Twelve stacked teeth, each 60 mm long, form the ring-shaped stator of a three-phase servo motor, and this is the sheet they are stacked from. A rotor of 26.4 mm with eight poles turns inside at up to 4,050 rpm and needs 0.5 mm of air; outside, a housing bored to 56 mm squeezes the ring, and a 2 mm pin reaches in to 27 mm from the axis at the middle of one tooth, to hold 4.4 N m. Each tooth must take a coil of 104 turns of 0.355 mm wire before the ring is closed, and the yearly need is 14.4 million sheets.

One T-shaped sheet serves all twelve teeth. It is blanked from 0.5 mm M400-50A coil with a bonding coat, so that 120 blanks bake into a stack without welds or rivets.

The tooth is 4.2 mm wide and open at both sides for winding. Its shoe spreads to 5.3 mm at the 27.4 mm bore, which leaves about 1.8 mm between neighbours. The yoke carries a little over half a tooth's flux, so 2.7 mm at the joints is enough.

A V tongue, 0.7 mm high, on one end of the yoke enters the groove of the next and lines the ring up as it closes. The outside is 56.07 mm, for 0.07 mm of squeeze in the housing.

The back has a 2.05 mm groove with its floor at 27 mm, for the pin. Every tooth has it, so that one die does for all.

CAD program (build123d, mm):

```python
"""Tooth lamination."""

import math
from build123d import *

FRAME = 62
TEETH = 12
STATOR_D = 56
STATOR_BORE = 27.4
SHRINK_FIT = 0.07  # on the diameter; closed stators are gauged and paired with housings within 0.015, which go on at 150 C
STATOR_PIN_D = 2
STATOR_PIN_L = 4
SHEET_T = 0.5
TOOTH_W, SLOT_IN, SLOT_OUT = 4.2, 14.9, 24.5
SHOE_W, SHOE_TIP = 5.3, 14.2
TONGUE_H = 0.7
PITCH = 360 / TEETH
BACK_GROOVE_W, BACK_GROOVE_FLOOR = STATOR_PIN_D + 0.05, FRAME / 2 - STATOR_PIN_L


def polar(radius, angle):
    return (radius * math.cos(math.radians(angle)), radius * math.sin(math.radians(angle)))


def lamination_outline():
    """A T with a pole shoe; a V tongue on one end of its yoke meets the groove of the next"""
    outer, bore, half = (STATOR_D + SHRINK_FIT) / 2, STATOR_BORE / 2, PITCH / 2
    heel = SLOT_OUT / math.cos(math.radians(half))
    middle = (outer + heel) / 2
    tongue = math.degrees(TONGUE_H / middle)
    shoe = math.degrees(math.asin(SHOE_W / STATOR_BORE))
    flank = [(TOOTH_W / 2, SLOT_OUT), (TOOTH_W / 2, SLOT_IN), (SHOE_W / 2, SHOE_TIP)]
    with BuildSketch() as outline:
        with BuildLine():
            CenterArc((0, 0), outer, 90 - half, PITCH)
            Polyline(polar(outer, 90 - half), polar(middle, 90 - half - tongue), polar(heel, 90 - half), *flank, polar(bore, 90 - shoe))
            CenterArc((0, 0), bore, 90 - shoe, 2 * shoe)
            Polyline(polar(outer, 90 + half), polar(middle, 90 + half - tongue), polar(heel, 90 + half), *[(-x, y) for x, y in flank], polar(bore, 90 + shoe))
        make_face()
        with Locations((0, BACK_GROOVE_FLOOR)):
            RectangleRounded(BACK_GROOVE_W, BACK_GROOVE_W, 0.25, align=(Align.CENTER, Align.MIN), mode=Mode.SUBTRACT)
    return outline.sketch


with BuildPart() as lamination:
    extrude(lamination_outline(), amount=SHEET_T)

result = lamination.part
```
